A robot's forearm is balanced by a weight on the tail of a crank. Datum: the crank's pivot, with the crank level.

- Balance moment: 1.8 to 2.1 kNm. Hard stops add up to 20 m/s².
- Seat: a flat plate, 28 mm thick, sloping at 45° through a point 560 mm behind the pivot. The weight lies behind and below it. Four M20×60 screws come through it, centred 8 mm down the slope from that point, 64 mm apart along it and 242 across. The crank is 366 mm wide there. Two horns on it, from 46 to 102 mm on either side of the middle, reach over the weight's upper front edge; their inside corner has a radius of 38 mm about a point 668 mm behind the pivot and 78 above it.
- The tail dips by up to 29°. Below it a turntable turns 188 mm behind the pivot: 318 mm radius up to 502 under it, then a neck of 234 up to 368.
- A link bar, 62 mm wide and centred 5 mm to the right, pivots 375 mm behind the datum. It folds back to within 24° of the crank.
- Number: 300 a year.

The weight sits about 0.64 m behind the pivot, so 1.95 kNm takes some 310 kg. Cast steel packs that into less room than iron. I spread it sideways to 800 mm, since turntable and bar limit it in the middle, and let the back bulge there to bring mass outward.

Sand casting gives the shape at this number. In the middle the body is nearly 300 mm high, and so thick a lump would cool slowly and draw cavities. A cored slot, 20 mm high, wouldn't cure it: 20 mm of sand takes up some 5 kJ per cm², while the 280 mm of steel round it gives off about 50 in freezing. The middle would still cool as one lump, and the thin core would burn in. So the body is solid. It is cast with its back uppermost, where a riser feeds the middle until it has frozen; the riser's stump is ground flush. Without a slot, a bulge of 102 mm gives the some 310 kg.

The sloping seat is a shallow pocket, 376 mm wide, so the crank's end fits in with 5 mm on each side. Its four M20 threads are 37 mm deep; the screws use 32. Sand-cast steel of this size can be a millimetre or more out of flat, which would bend the crank's plate and let the screws work loose. So the pocket is cast with 5 mm of stock on its floor and sides, and milled in one setting with the threads. A hollow at the front clears the turntable's neck, and a groove 74 mm wide lets the bar lie back with 6 mm on either side.

The part in CadQuery (millimetres):

```python
"""Counterweight."""

import math
import cadquery as cq

SHOULDER = (188, 900)
CRANK = 375
ELBOW_MIN = -28
FOLD_CLEAR = 70
TURNTABLE_R = 318
NECK_R = 234
BAR_Y = -5
CRANK_TAIL = 560
TAIL_SLOPE = 45
TAIL_THICK = 28
SCREW_M, SCREW_PITCH, SCREW_LENGTH = 20, 2.5, 60
WEIGHT_HALF, WEIGHT_BULGE = 392, 102
BAR_WAY = (42, 74)

TAIL = cq.Plane(cq.Location((-CRANK_TAIL, 0, 0), (0, TAIL_SLOPE, 0)))  # the counterweight's seat on the crank


def polar(r, angle, centre=(0, 0)):
    return (centre[0] + r * math.cos(math.radians(angle)), centre[1] + r * math.sin(math.radians(angle)))


def belt(centres, r, y):
    """A belt round equal circles, in the XZ plane at that y."""
    normals = [math.degrees(math.atan2(b[1] - a[1], b[0] - a[0])) - 90 for a, b in zip(centres, [*centres[1:], centres[0]])]
    arcs = []
    for k, centre in enumerate(centres):
        swept = (normals[k] - normals[k - 1]) % 360
        arcs.append([polar(r, normals[k - 1] + swept * f, centre) for f in (0, 0.5, 1)])
    outline = cq.Workplane("XZ", origin=(0, y, 0)).moveTo(*arcs[0][0])
    for arc, after in zip(arcs, [*arcs[1:], arcs[0]]):
        outline = outline.threePointArc(arc[1], arc[2]).lineTo(*after[0])
    return outline.wire().val()


def section_at(y, out=0, inset=0):
    f = abs(y) / WEIGHT_HALF
    back, hollow = WEIGHT_BULGE * (1 - 0.15 * f - 0.85 * f * f), 1 - f * f
    centres = [
        (-672 - back, -46),
        (-566 - back, -158),
        (-552 - 65 * hollow, -158),
        (-488 - 30 * hollow, 30 * hollow - 94),
        (-664, 82),
        (-672 - back, 78),
    ]
    return belt(centres, 28 - 10 * f - inset, y + out)


weight = cq.Workplane("XY")
for s in (1, -1):
    body = cq.Solid.makeLoft([section_at(s * WEIGHT_HALF * f) for f in (0, 0.5, 1)])
    end = cq.Solid.makeLoft([section_at(s * WEIGHT_HALF, s * out, inset) for out, inset in ((0, 0), (5, 3), (8, 10))], True)
    weight = weight.union(cq.Workplane(obj=body)).union(cq.Workplane(obj=end))

turntable = (
    cq.Workplane("XZ")
    .polyline([
        (0, 380),
        (TURNTABLE_R + 4, 380),
        (TURNTABLE_R + 4, 400),
        (NECK_R + 2, 423),
        (NECK_R + 2, 535),
        (NECK_R - 40, 562),
        (0, 562),
    ])
    .close()
    .revolve(360, (0, 0, 0), (0, 1, 0))
    .translate((-SHOULDER[0], 0, -SHOULDER[1]))
    .rotate((0, 0, 0), (0, 1, 0), 2 - ELBOW_MIN)
)
# so the crank meets its buffers before the weight meets the frame
hollow = turntable.intersect(cq.Workplane("XY").box(210, 230, 130).translate((-605, 0, -145)))

# where the bar lies back over the crank's tail
bar_notch = (
    cq.Workplane("XY")
    .box(BAR_WAY[0] + 20, BAR_WAY[1], 460 - 140)
    .translate(((20 - BAR_WAY[0]) / 2, BAR_Y, (140 + 460) / 2))
    .rotate((0, 0, 0), (0, 1, 0), -FOLD_CLEAR)
    .translate((-CRANK, 0, 0))
)

# the thick middle stays solid: a riser on the back feeds it
weight = weight.cut(hollow).cut(bar_notch)

seat = cq.Workplane(TAIL).placeSketch(cq.Sketch().rect(250, 376).vertices().fillet(12)).extrude(16)

thread_depth = SCREW_LENGTH + 2 * SCREW_PITCH - TAIL_THICK
screws = cq.Workplane(TAIL).center(8, 0).rarray(64, 242, 2, 2)
threads = screws.circle(SCREW_M / 2).extrude(-thread_depth)
pilots = (
    cq.Workplane(TAIL)
    .center(8, 0)
    .rarray(64, 242, 2, 2)
    .circle((SCREW_M - SCREW_PITCH) / 2)
    .extrude(-thread_depth - 2 * SCREW_PITCH)
)

result = weight.cut(seat).cut(threads).cut(pilots)
```
